This is the screw of a levelling foot on a welding table. The foot is turned with a pin spanner, in holes in its disc, to raise or lower one corner.

- Nut in the leg: M24 x 3, 30 mm long. Its lower face is 38 mm above the foot's disc at the nominal setting.
- From there the corner must sink at least 35 mm and rise at least 18 mm, with the spindle reaching right through the nut. The user must be able to see where the rise should end.
- Foot disc: 11 mm thick, with an 18.8 mm hole in its centre. Nothing may stand proud of its underside. Disc and spindle turn as one.
- Above the nut the leg is hollow for 661 mm.
- Load: 5.8 kN, up to 20 mm off axis on an uneven floor, plus up to 500 N sideways at floor level.
- Quantity: 1,200 a year.

The spindle is threaded right down to the disc, so the corner can sink the full 38 mm. A groove 3 mm wide has its upper edge 58 mm above the disc, and it comes fully out of the nut after a rise of 20 mm. The 120 mm length keeps the nut full for 30 mm beyond that, so overrunning the mark is not dangerous at once.

The groove is also the weakest section above the disc, 20 mm across. At full rise it sees 5,800 x 20 + 500 x 69 = 150,500 Nmm, or 192 N/mm², plus 18 from the direct load. S355 bar carries that and welds well.

An 18 mm spigot, 6 mm long, centres the disc and ends 5 mm short of its underside. A plug weld fills that space without standing proud. The tip has a 2 mm chamfer to start the thread. The part is turned and threaded in one chucking, welded to the disc, and phosphated with it.

CAD program (build123d, mm):

```python
"""Foot spindle."""

from build123d import *

SPINDLE_D = 24
SPINDLE_L = 120  # fills the nut until 30 beyond the limit groove
SPINDLE_CHAMFER = 2  # the tip also keeps a centre hole, which is not drawn
LIFT = 20  # rated travel above the drawn height
LIMIT_D, LIMIT_W = 20, 3  # a groove that comes out of the nut at that travel
SPIGOT_D, SPIGOT_L = 18, 6  # ends inside the disc to take a plug weld
COLLAR_T = 4
FOOT_GAP = 42
DROP = FOOT_GAP - COLLAR_T  # travel below the drawn height

with BuildPart() as spindle:
    with BuildSketch():
        Circle(SPINDLE_D / 2)
    extrude(amount=SPINDLE_L)
    chamfer(spindle.edges().sort_by(Axis.Z)[-1], SPINDLE_CHAMFER)
    with BuildSketch(Plane.XY.offset(DROP + LIFT)):
        Circle(SPINDLE_D / 2)
        Circle(LIMIT_D / 2, mode=Mode.SUBTRACT)
    extrude(amount=-LIMIT_W, mode=Mode.SUBTRACT)
    with BuildSketch():
        Circle(SPIGOT_D / 2)
    extrude(amount=-SPIGOT_L)

result = spindle.part
```
